An operator steers a crane-hung slab lifter by two rubber hand grips, and this part carries one of them, standing out square from the side of a 30 mm square steel arm. The bought grip is made for a 25 mm round, is closed at its outer end and has a bore 144 mm deep; its flange must stay clear of the joint at the arm. The arm's side has a 14 mm hole in line with the grip, through which zinc and air pass between the arm and this part. Allow for a 500 N push at the free end, rain, and immersion in a zinc bath together with the arm, for 200 pieces a year.

A grip made for a 25 mm round asks for plain 25 mm tube, so the part is one saw cut and a deburr. The tube is S235 and is welded to the arm.

It is 150 mm long. The grip goes on for 144 mm until its closed end meets the tube, which leaves 6 mm at the arm for the weld bead.

The wall is 2 mm. A push of 500 N at the end makes 75 N m at the root; with a section modulus of 770 mm³ that is 97 MPa, well under the 235 MPa yield. Solid bar would only add weight on the handle side. The outer end stays open and the 21 mm bore leaves the arm's 14 mm hole clear at the root, so zinc and air run through freely, and the grip covers the open end afterwards.

The model, in CadQuery:

```python
"""Grip stub."""

import cadquery as cq

BAR_WALL = 2
STUB_D = 25
STUB_L = 150


def round_tube(d, bore, length):
    return cq.Workplane("XY").circle(d / 2).circle(bore / 2).extrude(length)


def make_grip_stub():
    return round_tube(STUB_D, STUB_D - 2 * BAR_WALL, STUB_L)


result = make_grip_stub()
```
